The torso frame of a large show robot stands on two of these feet, one on each side, and must lift off its floor plate for transport.

Datum is the midpoint between the two posts that each foot carries. The posts are 38.1 mm square steel tubes with 3 mm walls, centred 120 mm in front of and behind the datum. The floor plate below is 12.7 mm steel with M10 threads 80 mm in front of and behind the datum. It seats a large bearing, so it has to stay flat and takes no heat. Screw heads on the floor leave 40 mm free on the inner side of the datum.

When an arm drive peaks at 450 N·m, one post pulls up with 1,900 N and the other pushes down as hard. Indoors. We build two a year.

Welding the posts straight to the floor would warp the bearing's seat. This foot takes the welds instead and is screwed down.

It is a strip of S235, 46.1 by 286.1 mm and 9.53 thick, laser-cut with 8 mm corners. That leaves a 4 mm ledge round the outer sides of both posts for the fillet weld. Two 11 mm holes at ±80 mm take M10 screws between the posts, where a key can reach them, and give some room for the frame's weld distortion.

A pulled post bends the strip between its inner face, at 101 mm, and the screw at 80. That is 1,900 × 21 = 40 N·m on the 531 mm³ left beside the hole, or 75 MPa against a yield of 235. Two screws come out on each side and the frame is free.

The model, in build123d:

```python
"""Cage foot."""

from build123d import *

T10 = 9.53
CLEAR = {3: 3.4, 4: 4.5, 5: 5.5, 6: 6.6, 8: 9, 10: 11, 12: 13.5}


def grid(xs, ys):
    return [(x, y) for y in ys for x in xs]


def both(x):
    return -x, x


POST = 38.1
POST_Y = 120
CAGE_Y = POST_Y + POST / 2
WELD_LEDGE = 4
CAGE_BOLTS = grid((0,), both(80))


def holes(points, diameter):
    """Sketches round holes."""
    with Locations(*points):
        Circle(diameter / 2, mode=Mode.SUBTRACT)


with BuildPart() as part:
    with BuildSketch():
        RectangleRounded(POST + 2 * WELD_LEDGE, 2 * (CAGE_Y + WELD_LEDGE), 8)
        holes(CAGE_BOLTS, CLEAR[10])
    extrude(amount=T10)

result = part.part
```
